- Closes the open ends of square steel tubes on a folding bed, in two places: as the foot of four legs and as the cap of four posts.
- The tube is 25 mm outside with a 1.2 mm wall, so the bore is 22.6 mm, give or take the stock's tolerance and some powder coat.
- It is pushed in by hand or with a light press after coating, and must stay in when the bed is lifted and dragged.
- As a foot it stands on tile, wood or carpet and must not mark them. The leg leans 4.7° from upright and carries up to 1,000 N.
- As a cap it is seen and touched.
- 160,000 a year, one part for both places.

A leaning leg would stand on the edge of a flat foot. The head is therefore domed at 100 mm radius. At 4.7° the contact moves only 100 x sin 4.7° ≈ 8 mm from the axis, still on the dome of a 24.5 mm head. The same shallow dome looks right on a post.

It is injection moulded in HDPE, which is tough, kind to floors and springy enough for a press fit. The head covers the tube's wall, so the floor load goes into the steel and not into the grip.

The skirt is 22.2 mm square, 13 mm long and has a 1.6 mm wall at its root, loose in the bore. Eight small ribs, two a side, stand 0.3 mm proud of the bore on each side. They and the thin skirt give way to take up tolerance and paint. The ribs taper over their last 3 mm to start the plug easily. Skirt and head have 1° of draft.

The part in CadQuery (millimetres):

```python
"""Plug. Foot and post cap. The tube presses the ribs in, and the thin skirt springs behind them."""

from math import radians, tan
import cadquery as cq

TUBE = 25
WALL = 1.2
TUBE_R = 2.4
PLAY = 0.2
PLUG_W, PLUG_HEAD, PLUG_DOME, PLUG_L, PLUG_WALL, PLUG_DRAFT = 24.5, 2.5, 100, 13, 1.6, 1
RIB_R, RIB_PITCH, RIB_GRIP, RIB_LEAD, RIB_DRAFT = 0.9, 7, 0.3, 3, 0.5

bore, slope = TUBE - 2 * WALL, tan(radians(RIB_DRAFT))
skirt = bore - 2 * PLAY


def rounded_square(width, radius):
    return cq.Sketch().rect(width, width).vertices().fillet(radius)


rib = (
    cq.Workplane("XZ")
    .polyline([(0, 0), (RIB_R, 0), (RIB_R - slope * (PLUG_L - RIB_LEAD), PLUG_L - RIB_LEAD), (0, PLUG_L)])
    .close()
    .revolve(360, (0, 0, 0), (0, 1, 0))
)
rib_x, rib_y = bore / 2 + RIB_GRIP - RIB_R, RIB_PITCH / 2
ribs = (
    cq.Workplane("XY")
    .pushPoints(
        [(x, y) for x in (-rib_x, rib_x) for y in (-rib_y, rib_y)]
        + [(x, y) for x in (-rib_y, rib_y) for y in (-rib_x, rib_x)]
    )
    .eachpoint(lambda loc: rib.val().moved(loc))
)

dome = cq.Workplane("XZ", origin=(0, 0, PLUG_DOME - PLUG_HEAD)).sphere(PLUG_DOME)
head = (
    cq.Workplane("XY")
    .placeSketch(rounded_square(PLUG_W, TUBE_R))
    .extrude(-PLUG_HEAD, taper=PLUG_DRAFT)
    .intersect(dome)
)
outside = cq.Workplane("XY").placeSketch(rounded_square(skirt, TUBE_R)).extrude(PLUG_L, taper=PLUG_DRAFT)
pocket = (
    cq.Workplane("XY")
    .placeSketch(rounded_square(skirt - 2 * PLUG_WALL, WALL))
    .extrude(PLUG_L, taper=-PLUG_DRAFT)
    .faces("<Z")
    .edges()
    .fillet(PLUG_WALL / 2)
)
plug = head.union(outside).cut(pocket).union(ribs)

result = plug
```
